A robot's wheel is driven through this internally toothed ring, which passes up to 15 N m, forwards and backwards, from three planet gears into an aluminium rim that may run 60 °C warmer than at assembly. The planets have 36 teeth, module 0.8, are 8 mm wide and turn on fixed pins 22.8 mm from the axis, around a pinion of 21 teeth; the rim has an 86 mm seat that begins at a shoulder of 83 mm bore, the planets' teeth run from 0.5 to 8.5 mm from that shoulder, and the wheel's cover closes the space at 9 mm.

The pinion and two planet widths give 21 + 2 × 36 = 93 teeth. The ring is 16MnCr5, turned, its teeth broached through in one pass, then case-hardened.

It is 8.8 mm wide, so it covers the planets at both ends and stays 0.2 mm clear of the cover, which keeps it from creeping out. The tooth tips are cut to 0.85 of the module.

Heat decides the outside. It is 86.08 mm, 0.08 mm over the seat, but aluminium grows away from steel by about 86 × 11e-6 × 60 = 0.057 mm. Little of the press fit is then left, so the outside is knurled and bites into the rim. Chamfers of 0.6 mm lead it in.

Behind the tooth roots 4.8 mm of steel remain, which keeps the ring round when it is pressed.

The model, in build123d:

```python
"""Ring gear, round the wheel's axis. The rim's shoulder is at z = 13, and the cover lies toward +Z. Its outside is knurled, to hold in warm aluminium; the knurl isn't drawn."""

from math import acos, cos, degrees, hypot, pi, radians, sin, tan
from build123d import *

PRESS = 0.04  # on the ring's outer radius, for the press fit
RIM_SEAT = 86
MODULE = 0.8
RING_TEETH = 93
BACKLASH = 0.06
RING_FACE = (13, 21.8)
CARRIER_Z = 23


def polar(radius, angle):
    return radius * cos(radians(angle)), radius * sin(radians(angle))


def corners(outline):
    """For each corner (x, y) or (x, y, radius) of a closed outline: where its arc starts, its middle, its end, and its radius, negative if it turns right."""
    out = []
    for before, point, after in zip([outline[-1], *outline], outline, [*outline[1:], outline[0]]):
        radius, here = point[2] if len(point) > 2 else 0, Vector(*point[:2])
        back, on = (Vector(*before[:2]) - here).normalized(), (Vector(*after[:2]) - here).normalized()
        half = acos(max(-1, min(1, back.dot(on)))) / 2
        run = radius / tan(half)
        middle = here + (back + on).normalized() * (radius / sin(half) - radius) if radius else here
        out.append((here + back * run, middle, here + on * run, radius if on.cross(back).Z > 0 else -radius))
    return out


def sketch(outline, plane=Plane.XY):
    ends, edges = corners(outline), []
    for (start, middle, end, radius), following in zip(ends, [*ends[1:], ends[0]]):
        if radius:
            edges.append(Edge.make_three_point_arc(start, middle, end))
        if (following[0] - end).length > 1e-6:
            edges.append(Edge.make_line(end, following[0]))
    face = Face(Wire(edges))
    return plane * (face if face.normal_at().Z > 0 else -face)


def chamfered(profile):
    """A turned profile of (r, z) or (r, z, chamfer), with its chamfers drawn out."""
    out = []
    for before, point, after in zip([profile[-1], *profile], profile, [*profile[1:], profile[0]]):
        for other in (before, after) if len(point) > 2 else (None,):
            share = point[2] / hypot(other[0] - point[0], other[1] - point[1]) if other else 0
            out.append(tuple(point[i] + share * (other[i] - point[i]) if other else point[i] for i in (0, 1)))
    return out


def section(profile):
    return sketch(chamfered(profile), Plane.XZ)


def tooth_half(teeth, radius, thinner, module, angle):
    """Half the angle of an involute tooth at that radius."""
    base = module * teeth / 2 * cos(radians(angle))
    involute = lambda roll: tan(roll) - roll
    return degrees((pi * module / 2 - thinner) / (module * teeth) + involute(radians(angle)) - involute(acos(min(1, base / radius))))


def gear_teeth(teeth, root, tip, thinner, start=0, module=MODULE, angle=20):
    """For each tooth, its points from root to root."""
    base = max(root, module * teeth / 2 * cos(radians(angle)))
    radii = [root] * (base > root) + [base, (base + tip) / 2, tip]
    return [[polar(r, start + 360 * k / teeth + side * tooth_half(teeth, r, thinner, module, angle)) for side in (-1, 1) for r in radii[::-side]] for k in range(teeth)]


def gear_sketch(teeth, z):
    edges = []
    for tooth, following in zip(teeth, [*teeth[1:], teeth[0]]):
        half = len(tooth) // 2
        edges += [Edge.make_three_point_arc(*tooth[half - 3:half]), Edge.make_line(tooth[half - 1], tooth[half]), Edge.make_three_point_arc(*tooth[half:half + 3]), Edge.make_line(tooth[-1], following[0])]
        if half > 3:
            edges += [Edge.make_line(*tooth[:2]), Edge.make_line(*tooth[-2:])]
    return Pos(0, 0, z) * Face(Wire(edges))


RING_TIP = MODULE * (RING_TEETH / 2 - 0.85)
RING_GAPS = gear_teeth(RING_TEETH, RING_TIP, MODULE * (RING_TEETH / 2 + 1.25), -BACKLASH, 180 / RING_TEETH)
RING_PROFILE = [(RING_TIP - 0.1, RING_FACE[0]), (RIM_SEAT / 2 + PRESS, RING_FACE[0], 0.6), (RIM_SEAT / 2 + PRESS, RING_FACE[1], 0.6), (RING_TIP - 0.1, RING_FACE[1])]

with BuildPart() as gear:
    revolve(section(RING_PROFILE), Axis.Z)
    extrude(gear_sketch(RING_GAPS, 0), CARRIER_Z, dir=(0, 0, 1), mode=Mode.SUBTRACT)

result = gear.part
```
